At a robot's elbow the cable harness lies in a loose coil that winds and unwinds through 273°. It needs a housing that keeps it off the rough casting of the cover. From the joint's axis, x is forward and z is up; h is the height above the end face of the hollow journal.

- Journal: its hub, 43 mm across, rises to h = 13. Through an opening in the hub's side the harness goes on into the bore. A retaining ring, 98 mm across, lies flush at h = 0.
- Arm's cheek: flat at h = −4.5, with M3 threads at x, z = −67, −46 and 13, −78.
- Cover: inner face at h = 29.
- Harness: 9.4 mm thick, greased and braided. It comes in from below, near x = −22, z = −78.
- The coil must not slip in over the end of the hub.
- It is fitted last, over the laid coil.
- 500 a year.

Cables rub on this part at every move, so it should be smooth and slippery: PA6, injection moulded. At 500 a year I want a plain two-plate tool, so the part is a cup that draws one way, with 0.6° of draft.

The hood is 27.8 mm high with 1.5 mm walls, and clears the cover by 1.2 mm. Its rim rests on the retaining ring with a radius of 47.5 mm and bulges down towards the incoming harness. Between wall and hub about 24 mm is left, room for two thicknesses of harness side by side.

A hollow hub, 43 mm across, hangs from the roof and ends 1 mm above the journal's. The coil can't slip through that gap.

The mouth, about 33 mm wide and 14 mm high, is open at the rim. The hood therefore drops over the laid harness, and the mould needs no slide. Two feet reach 4.5 mm down to the cheek and take the screws.

CAD program (build123d, mm):

```python
"""J3 cable guide. A hood between the coil and the castings. Its rim lies on the retainer at z = 0, and its feet on the cheek.

Here y is the brief's z, and z is its h. The trunnion is the hollow journal.
"""

import math
from collections import namedtuple
from build123d import *

CLEAR = {3: 3.4, 4: 4.5, 5: 5.5, 6: 6.6, 8: 9, 10: 11}
Trunnion = namedtuple("Trunnion", "d od width seat cheek gap pilot pcd m bore pad tie toe zero hub", defaults=(0,))
TRUNNION_3 = Trunnion(60, 78, 10, 68, 85, 9, 44, 52, 4, 40, 56, 0, -5, 15, hub=13)
TRUNNION_LIP = 2.5
Guide = namedtuple("Guide", "rim height wall edge hub feet mouth")
GUIDE_3 = Guide([(0, 0, 47.5), (-15, -32, 47.5)], 27.8, 1.5, 4, 43, [(-67, -46), (13, -78)], [(-31, -76), (-12, -78)])
GUIDE_DRAFT = 0.6
GUIDE_FOOT_D = 7.5
GUIDE_EAR_T = 1.5
GUIDE_MOUTH = 14
SIDES = {"+X": (1, 0, 0), "-X": (-1, 0, 0), "+Y": (0, 1, 0), "-Y": (0, -1, 0), "+Z": (0, 0, 1), "-Z": (0, 0, -1)}


def spot(side, at, level):
    """The point at a level of a side; at holds its two other coordinates."""
    place = list(at)
    place.insert("XYZ".index(side[1]), level if side[0] == "+" else -level)
    return Vector(*place)


def drawing_plane(side, level):
    """The plane on which the outlines of a side are drawn."""
    plane = {"X": Plane.YZ, "Y": Plane.XZ, "Z": Plane.XY}[side[1]]
    return Plane(spot(side, (0, 0), level), plane.x_dir, plane.z_dir)


def flank_normals(a, b):
    """The outward directions in which the flank from round a to round b touches them."""
    span = Vector(*b[:2]) - Vector(*a[:2])
    along, flank = span.normalized(), a[3] if len(a) > 3 else 0
    out = Vector(along.Y, -along.X)
    if not flank:
        lean = (a[2] - b[2]) / span.length
        return [along * lean + out * math.sqrt(1 - lean**2)] * 2
    to_a, to_b = flank - a[2], flank - b[2]
    run = (to_a**2 - to_b**2 + span.length**2) / (2 * span.length)
    centre = along * run - out * math.copysign(math.sqrt(to_a**2 - run**2), flank)
    return [centre / -to_a, (span - centre) / to_b]


def outline(rounds, inset=0):
    """The face inside an outline, drawn in by inset."""
    if len(rounds) == 1:
        return Face(Wire.make_circle(rounds[0][2] - inset, Plane((*rounds[0][:2], 0))))
    pairs = list(zip(rounds, rounds[1:] + rounds[:1]))
    normals, edges = [flank_normals(a, b) for a, b in pairs], []
    for k, (a, b) in enumerate(pairs):
        coming, (leaving, arriving) = normals[k - 1][1], normals[k]
        start, corner = (Vector(*a[:2]) + n * (a[2] - inset) for n in (coming, leaving))
        end = Vector(*b[:2]) + arriving * (b[2] - inset)
        edges.append(Edge.make_tangent_arc(start, (-coming.Y, coming.X), corner))
        edges.append(Edge.make_tangent_arc(corner, (-leaving.Y, leaving.X), end) if len(a) > 3 else Edge.make_line(corner, end))
    return Face(Wire(edges))


def prism(rounds, side, start, end, inset=0, draft=0, edge=0):
    """An outline drawn from one level of a side to another; it narrows by draft, and edge rounds its far end."""
    way = Vector(SIDES[side]) * math.copysign(1, end - start)
    face = drawing_plane(side, start) * outline(rounds, inset)
    with BuildPart() as body:
        extrude(face if face.normal_at().dot(way) > 0 else -face, abs(end - start), taper=draft)
        if edge:
            fillet(body.faces().sort_by(Axis((0, 0, 0), way))[-1].edges(), edge)
    return body.part


def rod(d, side, start, end, at=(0, 0), draft=0):
    """A round body from one level of a side to another."""
    plane = Plane(spot(side, at, start), z_dir=Vector(SIDES[side]) * (end - start))
    length = abs(end - start)
    if draft:
        return Solid.make_cone(d / 2, d / 2 - length * math.tan(math.radians(draft)), length, plane)
    return Solid.make_cylinder(d / 2, length, plane)


def trunnion_top(t):
    return t.gap + t.width + TRUNNION_LIP


def retainer_top(t):
    """Flush with the trunnion."""
    return t.seat + trunnion_top(t) - t.cheek


def guide_skin(guide):
    return prism(guide.rim, "+Z", 0, guide.height, 0, GUIDE_DRAFT, guide.edge + guide.wall)


def guide_hub(guide, inset=0):
    """The hub that hangs from the roof of a hood, or the hollow in it."""
    return prism([(0, 0, guide.hub / 2)], "+Z", guide.height, GUIDE_MOUTH + inset, inset, GUIDE_DRAFT, guide.edge - inset)


def guide_mouth(guide):
    return prism([(*at, GUIDE_MOUTH / 2) for at in guide.mouth], "+Z", 0, min(guide.height - guide.wall - 1, GUIDE_MOUTH), draft=5, edge=2)


def guide_room(guide):
    """The room of the coil, with its mouth."""
    roof = guide.height - guide.wall
    with BuildPart() as room:
        add(prism(guide.rim, "+Z", 0, roof, guide.wall, GUIDE_DRAFT, guide.edge))
        add(guide_mouth(guide) & guide_skin(guide))
        if guide.hub:
            add(guide_hub(guide), mode=Mode.SUBTRACT)
    return room.part


guide = GUIDE_3
t = TRUNNION_3

with BuildPart() as hood:
    add(guide_skin(guide))
    add([prism([(*guide.rim[1][:2], 9), (*at, GUIDE_FOOT_D / 2 + 0.5)], "+Z", 0, GUIDE_EAR_T) for at in guide.feet])
    add([rod(GUIDE_FOOT_D, "+Z", 0, -retainer_top(t), at, 1) for at in guide.feet])
    add(guide_room(guide), mode=Mode.SUBTRACT)
    if guide.hub:
        add(guide_hub(guide, guide.wall), mode=Mode.SUBTRACT)
    with Locations(*guide.feet):
        Hole(CLEAR[3] / 2)

result = hood.part
```
